Two of these pieces turn at a walking toy's shoulders as its cranks, and a third sits still on its chest, so 150,000 are needed a year. The datum is the centre of the inner face. The shaft's end seats there with a 16 mm flange and two dogs, 15 mm over both, 9.4 mm apart, 5 mm wide and 1.9 mm high, and a 7.4 mm split peg whose barbs catch 4.5 mm in. A leg hangs on a 7.4 mm split pin 13 mm from the centre. The chest piece is held by two such pins 13 mm either side of the centre and carries an ornament's peg in the middle. All holes follow the set's standard: 13 mm grid, 6.5 mm thickness, 7.6 mm bore, mouths 8.6 mm wide and 2 mm deep. A soft ring of 3.2 mm cord, 50 mm in mean diameter, sits round the rim. The torque is up to 0.18 N m, and a fixed plate begins 32.6 mm from the axis.

All three places are served by one ABS moulding with nine holes, three by three on the grid. The corner holes lie 18.4 mm out and their rings reach 23.8 mm, which leads to a disc 49.5 mm across. With its ring it measures 53.2 mm and clears the fixed plate by 6 mm.

The torque enters through a walled slot in the inner face, 15.15 by 5.15 mm and 2 mm deep. That leaves 0.15 mm of play round the dogs, which bear with about 15 N each. The crank pin takes 0.18 / 0.013 = 14 N in its own ringed hole.

A solid disc 6.5 mm thick would sink, so both faces are hollowed to a 1.5 mm web. Ribs tie the rings together, and four spokes 3 mm thick tie the holes at 13 mm to the rim.

The rim's groove follows the cord and is 1.35 mm deep. It is an undercut all round, so two split cavities form it.

The part in CadQuery (millimetres):

```python
"""Disc. The origin is at the middle of its thickness; the inner face, with the brief's datum, lies at z = -3.25."""

import cadquery as cq

PITCH = 13
THICK = PITCH / 2
BORE, MOUTH, MOUTH_DEPTH, RING = 7.6, 8.6, 2, 10.8
RIM, RIB, RIB_SUNK, POCKET_DEPTH, POCKET_R = 1.1, 1.2, 1, 2.5, 0.55
KNOT_D, KNOT_H = 1.6, 0.3  # the round pad in the middle of each rib, save the four at the middle hole
LEAD_IN = 0.3
EDGE_R = 0.3
PLAY = 0.15  # of the dogs in their slot, both sides together
DISC_R, DISC_ROOM_R, CORD, RING_R = 24.75, 22.2, 3.2, 25
HUB_RING, SPOKE_W, SPOKE_T = 12, 3.2, 3
DOG_SPAN = 15
DOG_W = 5
DOG_WALL = 1.2


def grid(columns, rows):
    return [((i - (columns - 1) / 2) * PITCH, (j - (rows - 1) / 2) * PITCH) for i in range(columns) for j in range(rows)]


def turned(profile):
    """A solid of revolution about Z, from (r, z) corners."""
    return cq.Workplane("XZ").polyline(profile).close().revolve(360, (0, 0, 0), (0, 1, 0))


def through_hole():
    """The kit's hole, the same from both faces: lead-in, mouth for the barb, bore."""
    r, m, top = BORE / 2, MOUTH / 2, THICK / 2
    upper = [(m + LEAD_IN, top), (m + 0.03, top - LEAD_IN), (m, top - MOUTH_DEPTH), (r, top - MOUTH_DEPTH)]
    return turned([(0, top), *upper, *[(x, -z) for x, z in reversed(upper)], (0, -top)])


def pockets():
    """What is sunk between the rim and the rings, with round corners."""
    rings = (
        cq.Workplane("XY")
        .pushPoints(grid(3, 3))
        .circle(RING / 2)
        .extrude(POCKET_DEPTH)
        .union(cq.Workplane("XY").circle(HUB_RING / 2).extrude(POCKET_DEPTH))
    )
    return (
        cq.Workplane("XY")
        .circle(DISC_ROOM_R)
        .extrude(POCKET_DEPTH)
        .cut(rings)
        # the corners where the four outermost rings meet the rim
        .edges("|Z")
        .filter(lambda e: min(abs(e.Center().x), abs(e.Center().y)) > PITCH - 1)
        .fillet(POCKET_R)
    )


# the blank, with the groove for the cord round its edge
groove = cq.Workplane("XZ").moveTo(RING_R, 0).circle(CORD / 2).revolve(360, (0, 0, 0), (0, 1, 0))
disc = cq.Workplane("XY").cylinder(THICK, DISC_R).edges("%CIRCLE").fillet(EDGE_R).cut(groove)

# both faces sunk to a web, with a ring round each hole and a low rib from ring to ring
sunk = pockets()
for z in (THICK / 2 - POCKET_DEPTH, -THICK / 2):
    disc = disc.cut(sunk.translate((0, 0, z)))

rib_length, rib_height = PITCH - RING + 1, THICK - 2 * RIB_SUNK
disc = disc.union(cq.Workplane("XY").rarray(PITCH, PITCH, 2, 3).box(rib_length, RIB, rib_height))
disc = disc.union(cq.Workplane("XY").rarray(PITCH, PITCH, 3, 2).box(RIB, rib_length, rib_height))

knot_height = THICK - 2 * (RIB_SUNK - KNOT_H)
disc = disc.union(cq.Workplane("XY").rarray(PITCH, 2 * PITCH, 2, 2).cylinder(knot_height, KNOT_D / 2))
disc = disc.union(cq.Workplane("XY").rarray(2 * PITCH, PITCH, 2, 2).cylinder(knot_height, KNOT_D / 2))

hole = through_hole().val()
disc = disc.cut(cq.Workplane("XY").pushPoints(grid(3, 3)).eachpoint(lambda loc: hole.moved(loc), True))

# the rim thins toward both faces
flare = turned(
    [
        (DISC_ROOM_R - 0.5, 1.6),
        (DISC_R - RIM - 0.1, THICK / 2 - 0.6),
        (DISC_R - RIM - 0.1, THICK),
        (DISC_ROOM_R - 0.5, THICK),
    ]
).cut(cq.Workplane("XY").rarray(2 * PITCH, 2 * PITCH, 2, 2).cylinder(3 * THICK, RING / 2 + 0.6))
disc = disc.cut(flare).cut(flare.mirror("XY"))

# spokes from the outer rings to the rim
spokes = (
    cq.Workplane("XY")
    .polarArray(PITCH + RING / 2 - 0.5, 0, 360, 4)
    .box(DISC_ROOM_R - PITCH - RING / 2 + 1, SPOKE_W, SPOKE_T, centered=(False, True, True))
)
disc = disc.union(spokes)

# the walled slot that takes an axle end's dogs
inner_face = cq.Workplane("XY", origin=(0, 0, -THICK / 2))
walls = (
    cq.Sketch()
    .rect(2 * PITCH, DOG_W + PLAY + 2 * DOG_WALL)
    .push(grid(3, 1))
    .circle(RING / 2 - 0.3, mode="s")
    .reset()
)
disc = disc.union(inner_face.placeSketch(walls).extrude(POCKET_DEPTH))
disc = disc.cut(inner_face.rect(DOG_SPAN + PLAY, DOG_W + PLAY).extrude(MOUTH_DEPTH))

result = disc
```
